- Job: the outermost insulating layer behind the heated chamber of a vacuum oven.
- Datum: middle of the chamber's back wall, outer face; x right seen from the front, z up, y rearward.
- It lies on insulation 417 wide, 387 high and 24 thick, and covers all of it. Two openings in that, 40 wide and 275 high at x ±55, hold steel channels that reach y 20; over these it is the only wool.
- Two 3 mm pins at x ±115, z 0 carry 30 mm push-on clips; the clips seat at y 36.
- These pass through: 16 mm pipe stubs at (18, 105), (-18, 105), (-95, 105); a probe at (0, 0), whose hexagon is 20 over corners and must withdraw; an M6 earth stud at (55, 25); eight heater ends with 9 mm beads at (110, 165.75), (84, 165.75), (180.75, -84), (180.75, -110) and the same points with both signs reversed.
- Room: x ±215, z ±210.
- The wall runs at up to 355 °C, on a fault about 400.
- 2,000 a year.

The layer must stand a fault at 400 °C, fill the 12 mm between the inner insulation and the clips, and slip over fifteen things at once. Soft alkaline earth silicate wool does this, and stands far more than 400 °C; the stock list's ceramic fibre board is aluminium silicate, so this wool is ordered by its own name, as needled blanket of 128 kg/m3 with foil on its cool side.

Aluminium silicate wool would stand the heat as well, but the EU classes it as a carcinogen when breathed in, and every sheet is cut and pierced. Alkaline earth silicate wool is not so classed; its dust still irritates, so whoever cuts it wears gloves and a dust mask. The designer of the other wool round the chamber is asked to change to the same grade.

It is one flat sheet, 417 x 387 x 12, flush with the insulation under it. Cut from the roll by knife and pierced, it needs no die.

The holes are kept small, since hot air leaks through what their neighbours leave open:

- 17 mm for the stubs, 0.5 clear all round.
- 12 mm for the heater ends, which lets the 9 mm beads through, and for the earth stud.
- 23 mm in the middle, so that the probe's 20 mm hexagon can come out with the sheet in place.
- 4.5 mm for the pins.

The part in CadQuery (millimetres):

```python
"""Outer rear insulation. Origin: middle of its cool, foil-faced side, at the brief's y 36; x right, y up, z toward the chamber."""

import cadquery as cq

AXIS_Z = 245  # height of the chamber's middle above the bench
ROOM_W = 300
ROOM_H = 270
WALL = 2.5
OUT_X, OUT_Z = ROOM_W / 2 + WALL, ROOM_H / 2 + WALL
RIB_H = 20
BACK_RIB_X = 55
HEATER_D = 6.5
HEATER_PITCH = 26
HEATER_REACH = 110
HEATER_RISE = 25
HEATER_ENDS, HEATER_END_Z = (HEATER_REACH, HEATER_REACH - HEATER_PITCH), HEATER_D / 2 + HEATER_RISE
BLANKET, PLIES = 12, 3  # three plies; this outer one is alkaline earth silicate wool, 128 kg/m3, faced with foil
WOOL = BLANKET * PLIES
SLIT_W = 12
WOOL_X, WOOL_Z = OUT_X + RIB_H, OUT_Z + RIB_H  # half width and height over the chamber's stiffening rings, where the wool round its sides begins
WOOL_PINS = [(s * 115, 0) for s in (-1, 1)]
WOOL_PIN_FOOT = 4.5
BOND_AT = (BACK_RIB_X, 25)
BOSS_D = 22
STUB_D = 16
STUB_Z = 350
GAUGE_X = -95
VACUUM_X, VENT_X = 18, -18
STUB_X = (VACUUM_X, VENT_X, GAUGE_X)
HEATER_EXITS = [(s * x, s * z) for s in (-1, 1) for end in HEATER_ENDS for x, z in ((end, OUT_Z + HEATER_END_Z), (OUT_X + HEATER_END_Z, -end))]
STUBS_AT = [(x, STUB_Z - AXIS_Z) for x in STUB_X]

room = 2 * 0.5
wool = (
    cq.Workplane("XY")
    .rect(2 * (WOOL_X + WOOL), 2 * (WOOL_Z + WOOL))
    .extrude(BLANKET)
)
for places, d in ((WOOL_PINS, WOOL_PIN_FOOT), (HEATER_EXITS + [BOND_AT], SLIT_W), ([(0, 0)], BOSS_D + room), (STUBS_AT, STUB_D + room)):
    wool = wool.cut(cq.Workplane("XY").pushPoints(places).circle(d / 2).extrude(BLANKET))

result = wool
```
